A gear motor recharges the closing springs of a circuit breaker in about 6 s through one pair of spur gears, and this is the small gear on its shaft. It drives an 80-tooth gear of module 2, 20 degree pressure angle and 20 mm width, 100 mm from the motor's axis. The shaft is 14 mm thick, with a flat 1.5 mm deep along its last 20 mm; the motor's bracket begins 7 mm behind the flat. It turns at 20 rpm, the large gear sees at most 130 N m, and 600 pinions are needed a year.

At module 2, a centre distance of 100 mm leaves 100 - 80 = 20 teeth, a reduction of 4:1. Twenty teeth at 20 degrees are cut without undercut. Each tooth is thinned by 0.1 mm for backlash.

The worst torque here is 130 / 4 = 32.5 N m, or 1,625 N at the 20 mm pitch radius. Over a 20 mm face the tooth root sees 1,625 / (20 × 2 × 0.32) = 127 MPa, which C45 carries without hardening.

The pinion is as long as the shaft's flat and as wide as its mating gear, so it needs no hub. The end of the flat forms a shoulder that sets its place, 7 mm clear of the bracket. The bore is broached to the flatted section, which passes the torque without a key, and a press fit holds it on. Between bore and tooth roots (35 mm across) 10.5 mm of metal remains.

The blank is turned, then broached and hobbed.

The model, in CadQuery:

```python
"""Charging pinion."""

from math import atan, cos, degrees, pi, radians, sin, sqrt
import cadquery as cq

GEAR_W = 20
GEAR_MODULE = 2
GEAR_TEETH = (20, 80)
GEAR_BACKLASH = 0.1
MOTOR_SHAFT = 14
MOTOR_FLAT = 1.5


def polar(radius, angle):
    return (radius * cos(radians(angle)), radius * sin(radians(angle)))


def spur_teeth(module, teeth, backlash):
    """The closed outline of a wheel with 20 degree involute teeth, the first one along +x."""
    pitch = module * teeth / 2
    base, tip, root = pitch * cos(radians(20)), pitch + module, pitch - 1.25 * module
    start = max(base, pitch - 1.1 * module)
    step = 360 / teeth

    def involute(r):
        return sqrt(max((r / base) ** 2 - 1, 0)) - atan(sqrt(max((r / base) ** 2 - 1, 0)))

    def flank(r, side, turn):
        half = (pi * module / 2 - backlash) / (2 * pitch) + involute(pitch) - involute(max(r, start))
        return polar(r, turn + side * degrees(half))

    wheel = cq.Workplane("XY").moveTo(*flank(root, -1, 0))
    for i in range(teeth):
        turn = i * step
        wheel = (
            wheel.lineTo(*flank(start, -1, turn))
            .threePointArc(flank(pitch, -1, turn), flank(tip, -1, turn))
            .lineTo(*flank(tip, 1, turn))
            .threePointArc(flank(pitch, 1, turn), flank(start, 1, turn))
            .lineTo(*flank(root, 1, turn))
            .threePointArc(polar(root, turn + step / 2), flank(root, -1, turn + step))
        )
    return wheel.close()


def flatted_shaft():
    radius = MOTOR_SHAFT / 2
    flat = radius - MOTOR_FLAT
    half = sqrt(radius**2 - flat**2)
    return cq.Workplane("XY").moveTo(flat, half).threePointArc((-radius, 0), (flat, -half)).close()


pinion = spur_teeth(GEAR_MODULE, GEAR_TEETH[0], GEAR_BACKLASH).extrude(GEAR_W)
pinion = pinion.cut(flatted_shaft().extrude(GEAR_W))

result = pinion
```
